This part streamlines one arm of a racing quadcopter, covers the motor's wires, and is the foot on which the craft stands without its battery.

Datum: the motor's axis and the arm's underside.
- The arm is 6 x 6 mm. It ends in an oval motor pad, 27 x 22 mm, centred on the axis; the pad's underside is 1.8 mm up, its top 6 mm up.
- Two M3 screw heads, 5.7 mm across, stand 1.65 mm out of the pad's underside. They sit 9.5 mm from the axis, at 135 and 315 degrees, counted anticlockwise from outboard as seen from above.
- The motor on it is 27.9 mm across and turns.
- Three wires over the arm reach 9.1 mm up.
- The propeller turns from 24 mm up. Its air comes from above.
- A cable tie on the arm begins 62 mm inboard of the axis.
- A plug under the frame hangs 18.4 mm down and must clear the ground.
- Each foot carries about 1 N at rest, and many knocks.
- It must come off without unsoldering the motor.
- 1,200 a year.

Knocks and removal both ask for rubber, so it is one piece of TPU. It opens at a 1 mm split underneath and stretches over motor and arm. 2.6 mm cross holes, three along the wing and one through the tip, take M3 nylon pins that bite and close it. At 1,200 a year a mould pays.

The wing is 11.5 mm thick, round on top where the air arrives and thin below. It starts 59 mm inboard, short of the tie. Inside, ledges reach 1.2 mm over and under the arm, and the wires lie above them. Near the motor the wing stops 15.6 mm from the axis, 1.6 mm clear of the turning bell.

The bullet reaches 31 mm below the arm, so the plug stays 12.6 mm off the ground. Four 1.2 mm ribs carry the motor pad. The hollow is nowhere wider than its mouth, so the mould's slide draws straight out. The split ends round, to keep it from tearing.

The model, in CadQuery:

```python
"""Fairing. One piece of TPU: split underneath, stretched down over motor and arm, and pinned shut.

The origin is the bullet's tip, on the motor's axis and 31 below the arm's underside; +x points outboard, +z up.
"""

import math
import cadquery as cq

MOTOR_R = 105  # half of the motor diagonal
ARM = 6  # square section of the free length
ARM_Z = 31  # underside of the arms
PAD_BLEND = 3
PAD_L, PAD_W = 27, 22  # oval motor pad
PAD_T = 4.2
ARM_TOP = ARM_Z + ARM
WING_TOP, WING_T, WING_EDGE = 46, 11.5, 2.4
WING_ROWS = (  # x, height of the trailing edge, swell into the nacelle
    (-59, 14.3, 1), (-46, 13.9, 1), (-34, 13.1, 1), (-25, 12.1, 1.03), (-19, 11.1, 1.15), (-14, 9.9, 1.45), (-10, 8.6, 1.8), (-5, 7, 1.95))
WING_SWELL_FROM = 0.36  # share of the chord above which the swell fades out
WING_FOIL = ((0.03, 0.43), (0.1, 0.76), (0.2, 0.95), (0.3, 1), (0.45, 0.94), (0.62, 0.77), (0.8, 0.51))  # share of chord, of thickness
NACELLE_H, NACELLE_OVAL = 36, 0.83  # narrower across the arm than along it
NACELLE_SKIN = ((1.3, 0), (3.3, 1.5), (5.6, 4.2), (9, 9.1), (13, 17), (15.3, 26), (15.9, NACELLE_H))  # half length, height
NACELLE_ROOM = ((4.6, 5.6), (7.4, 9.1), (9.7, 13), (11.6, 17), (13, 21.5), (13.9, 26), (14.4, ARM_Z))
RIB_T, RIB_R, RIB_TURNS = 1.2, 8.5, (45, 90, 225, 270)  # four ribs carry the motor pad
BELL_ROOM = 15.6  # the wing ends this far from the motor's axis
FAIRING_PLAY = 0.15
FAIRING_SLIT, SLIT_END = 1, 12.8  # the split underneath is as wide as the mould's blade
ARM_WAY, LEDGE_WAY, LEDGE_TOP = ARM / 2 + FAIRING_PLAY, 1.8, 38.3  # ledges reach 1.2 over and under the arm
LEDGE_BOTTOM = 26.1  # the lower ledges reach down round the pins, in one section from end to end, so the mould's slide draws past them
WING_ROOM = (  # half width, height: over the wires, then two ribs that hold the arm's corners, and on to the trailing edge
    (1.4, 44.6), (3.1, 43.1), (4.1, 40.6), (4.5, 38.6), (LEDGE_WAY, LEDGE_TOP), (LEDGE_WAY, ARM_TOP + FAIRING_PLAY), (ARM_WAY, ARM_TOP + FAIRING_PLAY),
    (ARM_WAY, 35.4), (4.6, 35.1), (4.4, 32.4), (ARM_WAY, 32), (ARM_WAY, ARM_Z), (LEDGE_WAY, ARM_Z), (LEDGE_WAY, LEDGE_BOTTOM), (3.2, 25.5), (2.1, 21.5), (0.9, 17.3))
PIN_HOLE = 2.6
PIN_Z = 28.4
PIN_XS = (-55, -37, -19)
TIP_PIN_Z = 2.9


def wing_section(x, edge_z, swell):
    """Round on top and thin below: the air from the propeller comes from above."""
    side = [(0, WING_TOP), *((t * (1 + (swell - 1) * min(c / WING_SWELL_FROM, 1) ** 2) * WING_T / 2, WING_TOP - c * (WING_TOP - edge_z)) for c, t in WING_FOIL), (WING_EDGE / 2, edge_z)]
    points = [cq.Vector(x, -y, z) for y, z in side[:0:-1]] + [cq.Vector(x, y, z) for y, z in side]
    steps = [0, *(math.sqrt(c) for c, _ in WING_FOIL), 1]
    skin = cq.Edge.makeSpline(points, parameters=[-s for s in steps[:0:-1]] + steps)
    return cq.Wire.assembleEdges([skin, cq.Edge.makeLine(points[-1], points[0])])


def oval_body(rows, ruled=False):
    """A bullet through (half length, height) rows."""
    ovals = [cq.Workplane("XY", origin=(0, 0, z)).ellipse(r, r * NACELLE_OVAL).val() for r, z in rows]
    return cq.Workplane(obj=cq.Solid.makeLoft(ovals, ruled))


def fairing_skin():
    """The wing, blending into the bullet."""
    wing = cq.Workplane(obj=cq.Solid.makeLoft([wing_section(*row) for row in WING_ROWS]))
    bell = cq.Workplane("XY", origin=(0, 0, NACELLE_H - 0.5)).circle(BELL_ROOM).extrude(WING_TOP)
    return wing.cut(bell).union(oval_body(NACELLE_SKIN))


def nacelle_room():
    """The bullet's hollow, and above it the seat of the motor pad. It is nowhere wider than that seat, through which the mould's slide leaves."""
    height = 2 * WING_TOP - ARM_Z
    arm = cq.Workplane("XY", origin=(0.4 - BELL_ROOM, 0, ARM_Z)).box(
        BELL_ROOM - 0.4, ARM + 2 * FAIRING_PLAY, height, centered=(False, True, False))
    seat = (
        cq.Workplane("XY", origin=(0, 0, ARM_Z))
        .slot2D(PAD_L + 2 * FAIRING_PLAY, PAD_W + 2 * FAIRING_PLAY)
        .extrude(height)
        .union(arm)
        .edges("|Z")
        .filter(lambda e: 1 - BELL_ROOM < e.Center().x < 0 and ARM / 4 < abs(e.Center().y) < ARM)
        .fillet(PAD_BLEND - 0.5)
    )
    room = oval_body(NACELLE_ROOM, ruled=True).intersect(seat.translate((0, 0, -ARM_Z))).union(seat)
    rib = cq.Workplane("XY", origin=(RIB_R, 0, 0)).box(PAD_W, RIB_T, ARM_TOP - PAD_T, centered=(False, True, False))
    for turn in RIB_TURNS:
        room = room.cut(rib.rotate((0, 0, 0), (0, 0, 1), turn))
    return room


def wing_room():
    """The hollow along the wing, for the arm and the motor wires over it."""
    points = [(-y, z) for y, z in WING_ROOM] + list(reversed(WING_ROOM))
    return cq.Workplane("YZ").polyline(points).close().extrude(2 * WING_ROWS[0][0])


def fairing_split():
    """Along the trailing edge and through the tip; its round end keeps it from tearing on."""
    return (
        cq.Workplane("XY", origin=(SLIT_END - MOTOR_R / 2, 0, -1))
        .slot2D(MOTOR_R, FAIRING_SLIT)
        .extrude(ARM_Z + 2)
    )


def fairing_pin_holes():
    return (
        cq.Workplane("XZ")
        .pushPoints([*((x, PIN_Z) for x in PIN_XS), (0, TIP_PIN_Z)])
        .circle(PIN_HOLE / 2)
        .extrude(WING_T, both=True)
    )


fairing = fairing_skin()
for room in (nacelle_room(), wing_room(), fairing_split(), fairing_pin_holes()):
    fairing = fairing.cut(room)

result = fairing
```
